- Smooth cover for the chest and waist of a brick-built toy robot. On the chest it also ties two plates together, since each of its ends sits on a different one.
- It presses onto two studs, 4.8 mm across and 1.7 mm high, at ±4 mm along its length from the centre of its underside.
- Its outer face lies one layer, 3.2 mm, above the face it sits on.
- A second cover lies alongside at 8.0 mm pitch, so the space is 8.0 by 16.0 mm.
- A child must be able to lift it with a finger nail, even with neighbours on its long side.
- Friction only, parting at about 16 N. Fits can be held to ±0.01 mm.
- 300,000 a year, in two colours.

With no studs on top, fingers have nothing to pull, so removal decides the shape. A groove 0.4 mm deep and 0.6 mm high runs all round the lower edge. A nail gets in from whichever side is free.

The groove also solves a moulding problem. The gate tears off inside it, so the show face carries no scar, and the mould parts along its top. The material is ABS, coloured in the melt, so one tool serves both colours.

The outside is 15.8 by 7.8 by 3.2 mm. Underneath, the walls leave 4.77 mm for the 4.8 mm studs. A 3.23 mm pin between the two studs grips them from inside. It has a 1.3 mm bore, so that it does not sink the face above it. The roof is 1.1 mm thick.

CAD program (FreeCAD, mm):

```python
"""Tile 1x2."""

import FreeCAD as App
import Part
from FreeCAD import Vector

PITCH = 8.0
PLATE = 3.2
PLAY = 0.1  # off each outer side
STUD = 4.8
GRIP = 0.03  # by which a socket is smaller than its stud: a 1 x 2 plate parts at 16 N, a 2 x 4 at about 35 N
SOCKET = STUD - GRIP  # the circle that the walls leave for a stud
WALL = (PITCH - SOCKET) / 2 - PLAY
ROOF = 1.1
ROOM = PLATE - ROOF
PIN = PITCH - SOCKET
PIN_BORE = 1.3
EDGE = 0.15
NOTCH_HIGH = 0.6
NOTCH_DEEP = 0.4


def span(studs):
    """Outside length of a piece that covers so many studs."""
    return studs * PITCH - 2 * PLAY


def centred_box(length, width, high):
    """A box with its origin in the middle of its underside."""
    return Part.makeBox(length, width, high, Vector(-length / 2, -width / 2, 0))


def room(nx):
    """The hollow underside, less its pins."""
    hollow = centred_box(span(nx) - 2 * WALL, span(1) - 2 * WALL, ROOM)
    for i in range(nx - 1):
        at = Vector((i - (nx - 2) / 2) * PITCH, 0, 0)
        pin = Part.makeCylinder(PIN / 2, ROOM, at)
        pin = pin.cut(Part.makeCylinder(PIN_BORE / 2, ROOM, at))
        hollow = hollow.cut(pin)
    return hollow


def block(nx):
    """A plain plate: length along x, origin in the middle of its underside."""
    blank = centred_box(span(nx), span(1), PLATE)
    blank = blank.makeChamfer(EDGE, blank.Edges)
    return blank.cut(room(nx))


def tile(nx):
    """A plate without studs, one stud wide. A finger nail lifts it by the groove round its lower edge."""
    notch = centred_box(nx * PITCH, PITCH, NOTCH_HIGH)
    notch = notch.cut(centred_box(span(nx) - 2 * NOTCH_DEEP, span(1) - 2 * NOTCH_DEEP, NOTCH_HIGH))
    return block(nx).cut(notch)


result = tile(2)
Part.show(result)
```
